A round floor robot needs the rear half of its top edge finished, between a lift-up lid and the side wall; radii are from the body's axis and heights from the floor. The shell below offers a ledge at height 68.5 from radius 166.3 to 168.5, a short wall up to 70, a slope that reaches radius 161.7 at 74.6, and a flat deck inward of that, while the lid's edge lies at radius 153.5 with its underside at 76.7, and a finger tab on it reaches 157.5. At each side a moving front edge, the bumper, ends 3.5 mm ahead of the axis and comes back by 4 mm; behind it the shell's step ends in a slanted face, from 2 mm ahead of the axis at 156.5 mm to the side to 7 mm behind it at 169 mm; the top may rise to 90 mm, and 100,000 are needed a year.

The edge has to close the step in the shell, leave a groove for a fingernail at the lid's tab, and stay clear of the moving front edge. Moulded in one with the shell, the ridge would be a lump over 7 mm thick and would sink. So it is a separate half ring of injection-moulded ABS, hollow underneath and welded along the step.

- The hollow follows the shell's slope about 0.2 mm away and leaves some 2 mm of wall in the outer flank.
- A trough at height 76.4 runs from radius 152, under the lid's edge, to 157.6. The lid clears it by 0.3 mm.
- The ridge crests at 80 mm, at radius 161.75. Solid, it would be about 3.5 mm thick at its root between walls of 1.6 and 2 mm, and could sink. So a groove from below narrows with the ridge, from 2 mm wide at height 74.8 to a round tip 0.6 mm wide at radius 161.6 and height 77. That leaves some 1.3 mm beside the tip, so that the crest can still be fed, and at most some 2.2 mm elsewhere. The groove runs out at both ends, and shows there in the gap.
- The ends start no further forward than 1.4 mm behind the axis, draft included. That makes a gap of 4.9 mm at the least, and 0.9 mm is left when the front edge is pushed in. Outward of the crest the ends slant back with the shell, and the gap widens to some 10 mm at the side wall.

The part in CadQuery (millimetres):

```python
"""Rear rim. Welded on along the step under it."""

import cadquery as cq

DRAFT = 0.6  # degrees, on the faces of the two ends
WALL_ROOT = 1.2
BODY_R, SEAM_R, FRONT_R = 169, 168.5, 156.5
SEAM_Z = 68.5
HEIGHT = 80
DECK = 74.6
GAP_IN, GAP_OUT = (-2, FRONT_R), (7, BODY_R)  # the slanted face behind each end of the bumper

# trough, ridge and hollow flank of the top edge
hollow = [(166.45, 70.15), (161.8, DECK + 0.2)]
rim = (
    cq.Workplane("YZ")
    .moveTo(152, DECK + 0.2)
    .lineTo(152, 76.4)
    .lineTo(157.6, 76.4)
    .threePointArc((159.9, 77.3), (160.9, 79.4))
    .threePointArc((161.75, HEIGHT), (162.6, 79.4))
    .threePointArc((164.4, 75), (168.4, 72))
    .lineTo(SEAM_R, SEAM_Z)
    .lineTo(166.45, SEAM_Z)
    .lineTo(*hollow[0])
    .lineTo(*hollow[1])
    .close()
    .revolve(180, (0, 0), (0, -1))
)

# the inside corners of the hollow
rim = (
    rim.edges("%CIRCLE")
    .filter(lambda e: any((e.positionAt(0.5) - cq.Vector(r, 0, z)).Length < 0.01 for r, z in hollow))
    .fillet(WALL_ROOT)
)

# room for the bumper at the two ends
top = cq.Workplane("XY", origin=(0, 0, HEIGHT + 1))
depth = HEIGHT - SEAM_Z + 2
slope = (GAP_OUT[0] - GAP_IN[0]) / (GAP_OUT[1] - GAP_IN[1])
inner, outer = [(GAP_IN[0] + 0.3 + slope * (y - GAP_IN[1]), y) for y in (150, 180)]
gap = top.polyline([inner, outer, (inner[0], 180)]).close().extrude(-depth, taper=DRAFT)
ends = top.center((-10 + 1.5) / 2, 0).rect(11.5, 340).extrude(-depth, taper=DRAFT)
rim = rim.cut(gap).cut(gap.mirror("XZ")).cut(ends)

# groove under the ridge, so that it doesn't sink; it starts below the hollow's slope
groove = (
    cq.Workplane("YZ")
    .moveTo(159.8, 73.8)
    .lineTo(161.3, 76.8)
    .threePointArc((161.6, 77), (161.9, 76.8))
    .lineTo(162.5, 73.8)
    .close()
    .revolve(180, (0, 0), (0, -1))
)

result = rim.cut(groove)
```
